Under a round platform hang 18 short posts, evenly spaced on a radius of 2,250 mm. Each is an 80 × 80 mm box with one face square to the radius. Sloping struts from the platform's rim push the posts' feet inward. Your part joins each foot to the next, so that all 18 make a closed ring.

The push is up to 6 kN at each foot. Every third post has a brace of its own toward the centre. One foot between those may be pushed 2 kN harder than the others when the platform tilts. Legs move just underneath, so nothing may hang below the posts' lower ends. Struts meet the inner and outer faces of the posts; the two side faces are free. 36 a year, indoors.

Eighteen equal pushes put the ring in compression: 6 / (2 sin 10°) = 17 kN in each tie. That alone would need very little steel. The uneven push is what bends the ring. Two extra kilonewtons between braced posts 2.34 m apart along the ring give about 1.0 kN m.

A hollow section 70 mm high, 60 mm wide and 5 mm thick, with rounded corners, has about 19 cm³ in that direction, so it sees some 54 MPa from bending and 15 MPa from compression. S355 has plenty in hand.

Both dimensions are smaller than the 80 mm post face, so there is a ledge for a fillet weld all round. Set level with the middle of the lowest 80 mm, the tie stays 5 mm above the post's end.

The faces of neighbouring posts are 20° apart, so each end is sawn at 10°. The length between them is 702.6 mm.

CAD program (build123d, mm):

```python
"""Knee tie. It lies along x, with the middle of its first end at the origin; y is up, and z points away from the platform's centre."""

import math
from collections import namedtuple
from build123d import *

SECTORS = 18
HALF = 180 / SECTORS
KNEE_R = 2250
KNEE_Z = 4140
KNEE = 80
Y = Vector(0, 1, 0)
Z = Vector(0, 0, 1)
DOWN = (Align.CENTER, Align.CENTER, Align.MAX)
PITCH = {3: 0.5, 4: 0.7, 5: 0.8, 6: 1, 8: 1.25, 10: 1.5, 12: 1.75, 14: 2, 16: 2, 20: 2.5}
Bar = namedtuple("Bar", "w h wall length start end place holes", defaults=((),))


def sin(a):
    return math.sin(math.radians(a))


def cos(a):
    return math.cos(math.radians(a))


def polar(r, a, z=0):
    return Vector(r * cos(a), r * sin(a), z)


def each(outer, inner):
    """Every place of inner within every place of outer."""
    return [a * b for a in outer for b in (inner if isinstance(inner, list) else [inner])]


def drill(*patterns):
    for h in patterns:
        with Locations(*each(h.spots, Pos(0, 0, 1))):
            Cylinder(h.d / 2, h.depth + 1, align=DOWN, mode=Mode.SUBTRACT)
        if h.kind == "blind":
            core, deep = (h.d - PITCH[h.d]) / 2, h.depth + 3 * PITCH[h.d]
            with Locations(*h.spots):
                Cylinder(core, deep, align=DOWN, mode=Mode.SUBTRACT)
            with Locations(*each(h.spots, Pos(0, 0, -deep))):
                Cone(0, core, 0.6 * core, align=DOWN, mode=Mode.SUBTRACT)
        if h.sink:
            with Locations(*h.spots):
                Cone(0, h.sink / 2, h.sink / 2, align=DOWN, mode=Mode.SUBTRACT)


def bar(section, a, b, side, start=None, end=None, holes=()):
    """A bar from a to b, its width along side, its ends cut to the faces whose normals are start and end."""
    a, b = Vector(a), Vector(b)
    frame = Plane(a, x_dir=b - a, z_dir=(b - a).cross(side))
    cuts = [tuple(round(math.degrees(math.atan(-n.dot(way) / n.dot(frame.x_dir))), 3) + 0 for way in (frame.y_dir, frame.z_dir)) if n else (0, 0) for n in (start, end)]
    return Bar(*section, round((b - a).length, 2), *cuts, frame.location, holes)


KNEE_MID = KNEE_Z + KNEE / 2


def between(section, r0, r1, z, off):
    """A bar across one sector, from the side of the post at 0 degrees to the side of the next."""
    a, b = Vector(r0, off, z), polar(r1, 2 * HALF, z) - polar(off, 90 + 2 * HALF)
    return bar(section, a, b, Z, Y, polar(1, 90 + 2 * HALF))


KNEE_TIE = between((KNEE - 10, 60, 5), KNEE_R, KNEE_R, KNEE_MID, KNEE / 2)
b = KNEE_TIE

with BuildPart() as tube:
    with BuildSketch(Plane.YZ.offset(-2 * max(b.w, b.h))):
        RectangleRounded(b.w, b.h, 2 * b.wall)
        RectangleRounded(b.w - 2 * b.wall, b.h - 2 * b.wall, b.wall, mode=Mode.SUBTRACT)
    extrude(amount=b.length + 4 * max(b.w, b.h))
    for x, (mitre, bevel), keep in ((0, b.start, Keep.TOP), (b.length, b.end, Keep.BOTTOM)):
        split(bisect_by=Plane((x, 0, 0), z_dir=(1, -sin(mitre) / cos(mitre), -sin(bevel) / cos(bevel))), keep=keep)
    drill(*b.holes)

result = tube.part
```
